- Holds the bar that joins a drone's right outer wing panel to the centre wing. The panel slides on and off in the field.
- Datum: X aft of the hinge line, Y outward from the joint, Z up from the underside.
- Bar: 20 mm square tube centred on X -140, Z 16.5, reaching Y 120.
- A 6 mm root rib ends at Y 6.2.
- Two 2 mm spars flank the bar. The front one runs from X -163.4 at Y 6 to -155.1 at Y 122; the main one from -125.7 to -119.3.
- Skins: the inner face of the lower one is at Z 0.6, the upper one about Z 32 over the bar.
- An M5 bolt enters the bar from above at Y 105; its head must stay outside the skin, at Z 34. The upper skin has a 13 mm hole there.
- At 4.5 g the panel bends the joint with 134 N·m.
- 100 a year.

The socket turns 134 N·m into a pair of forces on the spars. Over 114 mm of bar, with the pressure falling off towards the middle, they are about 1.8 kN each, near the two ends.

So the material goes there. Cheeks 10 mm long at both ends, and a 4 mm one halfway, fill the space between the spars and are bonded to them. Between the cheeks only a sleeve with 1.4 mm side walls remains. The spars aren't parallel, so each cheek is tapered to fit. That shape, at 100 a year, suits sintered PA12.

The hole is 20.3 mm square with a flared mouth, so the panel slides on easily. The roof is bonded to the upper skin and supports it. At Y 105 an 11 mm boss rises to Z 34 and seats the bolt's head above the skin.

Roof and floor are filled out to the skins along the whole bar. In flight the bar presses up on the roof at the mouth and down on the floor at the far end, with up to 62 N per mm of length. A roof of 1.35 mm, about as thin as the side walls, would be too weak. Spread evenly over the 20.3 mm span, that load would bend it to about 345 MPa; even if the bar bore only along its rounded edges, 1.15 mm in from the walls, it would be about 110. PA12 breaks at about 48.

Where the load is highest, roof and floor are about 5.6 mm thick at mid-span. Even with their edges free to turn, they bend there with 62 × 20.3 / 8 = 157 N·mm per mm of length, which is about 30 MPa. The cheeks reach up to the upper skin too, so at the mouth the roof doesn't hang on the thin side walls alone. All this adds about 18 g. The socket needs a load test before flight.

The part in build123d (millimetres):

```python
"""Right joiner socket. A sleeve with cheeks, bonded between the front and main spars; its roof carries the upper skin."""

import math
from build123d import *

GLUE = 0.1  # bond line
SKIN_GLUE = 0.15  # bond line inside a formed shell or a bent skin
THICK_PLY = 6
SPAN = 3300
JOINT_Y = 525
ROOT_NOSE = 210
TIP_NOSE = 115
SKIN_T = 0.6
CROWN = [(4, 16), (17.5, 28.5), (55, 39), (120, 37), (ROOT_NOSE, 16)]
TIP_L = 80
PANEL_L = SPAN / 2 - JOINT_Y - TIP_L
SPAR_T = 2
OUTER_SPAR_SHARE = (0.78, 0.6)
JOINER_X = -140
JOINER_Z = 16.5
JOINER_W = 20
JOINER_ENDS = (-110, 120)
JOINER_PLAY, SOCKET_TOP = 0.3, 28
JOINER_BOLT_Y, JOINER_BOLT_Z = (-22, 105), 34
ADD = Mode.ADD
CUT = Mode.SUBTRACT
COMMON = Mode.INTERSECT


def middle(pair):
    return (pair[0] + pair[1]) / 2


def length(pair):
    return pair[1] - pair[0]


def block(x, y, z, mode=ADD, at=Location()):
    """A box between pairs of coordinates."""
    add(at * Solid.make_box(*(abs(length(p)) for p in (x, y, z)), Plane((min(x), min(y), min(z)))), mode=mode)


def rod(start, end, d, mode=ADD, at=Location()):
    """A cylinder between two points."""
    way = Vector(end) - Vector(start)
    add(at * Solid.make_cylinder(d / 2, way.length, Plane(start, z_dir=way)), mode=mode)


def bore(start, end, d, at=Location()):
    rod(start, end, d, CUT, at)


def wing_nose(y):
    """Chord ahead of the hinge line, y along the outer panel."""
    return ROOT_NOSE + (TIP_NOSE - ROOT_NOSE) * y / PANEL_L


def on_curve(poles, u, inset):
    """A point so far to the right of a Bezier curve."""
    points = [complex(*pole) for pole in poles]
    while len(points) > 2:
        points = [a + (b - a) * u for a, b in zip(points, points[1:])]
    way = points[1] - points[0]
    point = points[0] + way * (u - 1j * inset / abs(way))
    return point.real, point.imag


def crown_point(y, u, inset=0):
    """(X, Z) on the upper skin: u runs from 0 at its front edge to 1 at the hinge line."""
    (x0, z0), nose = CROWN[0], wing_nose(y)
    size = (nose - x0) / (ROOT_NOSE - x0)
    return on_curve([(x0 + (x - x0) * size - nose, z0 + (z - z0) * size) for x, z in CROWN], u, inset)


def height_on(point, y, x, inset, last):
    shares = [0, last]
    for _ in range(32):
        shares[point(y, middle(shares), inset)[0] > x] = middle(shares)
    return point(y, middle(shares), inset)[1]


def crown_height(y, x, inset=0):
    return height_on(crown_point, y, x, inset, 1.1)


INSIDE = SKIN_T + SKIN_GLUE


ROOT_RIB_END = 0.2 + THICK_PLY


def joiner_way(start, end, mouth, at=Location()):
    """The square hole, with a lead-in at its mouth."""
    half = (JOINER_W + JOINER_PLAY) / 2
    block((JOINER_X - half, JOINER_X + half), (start, end), (JOINER_Z - half, JOINER_Z + half), CUT, at)
    inward = math.copysign(0.8, middle((start, end)) - mouth)
    squares = [Wire.make_polygon([(JOINER_X + a * size, y, JOINER_Z + b * size) for a, b in ((1, 1), (-1, 1), (-1, -1), (1, -1))]) for y, size in ((mouth, half + 0.6), (mouth + inward, half))]
    add(at * Solid.make_loft(squares, True), mode=CUT)


def joiner_bolt_seat(y, at=Location()):
    rod((JOINER_X, y, SOCKET_TOP - 1), (JOINER_X, y, JOINER_BOLT_Z), 11, at=at)
    bore((JOINER_X, y, JOINER_Z), (JOINER_X, y, JOINER_BOLT_Z), 5.5, at)


start, end = ROOT_RIB_END + GLUE, JOINER_ENDS[1] + 2.5
half = (JOINER_W + JOINER_PLAY) / 2 + 1.4
chords = [JOINER_X + 12 * k for k in range(-2, 3)]  # the roof is straight between these, just under the skin's curve
room = Solid.make_loft([Wire.make_polygon([(chords[0], y, 0), *((x, y, crown_height(y, x, INSIDE)) for x in chords), (chords[-1], y, 0)]) for y in (start - 1, end + 1)], True)
with BuildPart() as socket:
    block((JOINER_X - half, JOINER_X + half), (start, end), (INSIDE, JOINER_BOLT_Z))
    for near, far in ((start, start + 10), (middle((start, end)) - 2, middle((start, end)) + 2), (end - 10, end)):
        front, main = ([(-share * wing_nose(y) + side * (SPAR_T / 2 + GLUE), y) for y in (near, far)] for share, side in zip(OUTER_SPAR_SHARE, (1, -1)))
        with BuildSketch(Plane.XY.offset(INSIDE)):
            Polygon(front[0], main[0], main[1], front[1], align=None)
        extrude(amount=JOINER_BOLT_Z - INSIDE)
    add(room, mode=COMMON)  # sleeve and cheeks end at the upper skin
    joiner_bolt_seat(JOINER_BOLT_Y[1])
    joiner_way(0, JOINER_ENDS[1] + 0.5, start)

result = socket.part
```
